At the lower end of a hollow turning post we need a seat for a clutch spring. The same part keeps the display's base attached when people lift the display by its top; the base weighs 0.7 kg.

From the post's end face, upward: the post is about 25.4 mm across, with two screw bosses at x = ±8 mm, cored for ST2.9 screws, and a central 8 mm hole for a lamp lead, which must stay open. The spring is 31 mm outside, of 2 mm wire with about 4.5 coils in all. It gives 36 N at 14 mm length and presses on a rocker whose underside is 14.5 mm up, flat and 44 mm across round the post. The rocker sinks 1 mm each time the clutch slips, and must always be free to. Stay within 25 mm of the axis.

Make 1,000 a year.

A cup does both jobs. Its floor is screwed to the post's end and carries the spring; its wall keeps the spring centred. Moulded nylon is tough enough for the jerk of a lift.

The spring's seat lies 0.5 mm above the post's end, which gives exactly 14 mm to the rocker and so 36 N. That half millimetre forms a shallow recess for the post's end. The base's 7 N is well below the spring's preload, so a calm lift doesn't compress the spring any further.

In a jerk the spring could be squeezed solid. The rim therefore ends 1.6 mm under the rocker: 1 mm for the clutch's slip and 0.6 mm spare. It touches with the spring still 12.4 mm long, well above its solid length of about 9 mm.

The bore is 32.5 mm at the seat, 1.5 mm over the spring, and the wall just over 2 mm. The floor has two 3.3 mm screw holes and an 8 mm hole for the lead.

The model, in CadQuery:

```python
"""Collar. A cup that seats the clutch spring. It holds the base on when the display is lifted by its top; its rim meets the rocker before the spring goes solid. Heights run upward, with the post's end face at z = 31"""

import math
import cadquery as cq

CLEAR = 3.3
DRAFT = 0.7
POST_D = 26
POST_END = 31
COLLAR_D = 38
COLLAR_SCREW_X = 8
CABLE_HOLE = 8
ARM_Z = 45.5
DETENT_H = 1
SPRING_D = 31
SPRING_LENGTH = 14
SPRING_Z = ARM_Z - SPRING_LENGTH


def root_radius(d, root, tip, draft=DRAFT):
    """The radius at the root of a round that is d across at its tip and drafted from its root."""
    return d / 2 + abs(tip - root) * math.tan(math.radians(draft))


rim = ARM_Z - DETENT_H - 0.6
bottom = POST_END - 2.5

collar = (
    cq.Workplane("XZ")
    .polyline(
        [
            (CABLE_HOLE / 2, bottom),
            (root_radius(COLLAR_D - 1, bottom, rim), bottom),
            ((COLLAR_D - 1) / 2, rim),
            (root_radius(SPRING_D + 1.5, rim, SPRING_Z), rim),
            ((SPRING_D + 1.5) / 2, SPRING_Z),
            ((POST_D - 0.2) / 2, SPRING_Z),
            ((POST_D - 0.2) / 2, POST_END),
            (CABLE_HOLE / 2, POST_END),
        ]
    )
    .close()
    .revolve(360, (0, 0, 0), (0, 1, 0))
)

screw_holes = (
    cq.Workplane("XY", origin=(0, 0, bottom))
    .pushPoints([(-COLLAR_SCREW_X, 0), (COLLAR_SCREW_X, 0)])
    .circle(CLEAR / 2)
    .extrude(POST_END - bottom)
)

result = collar.cut(screw_holes)
```
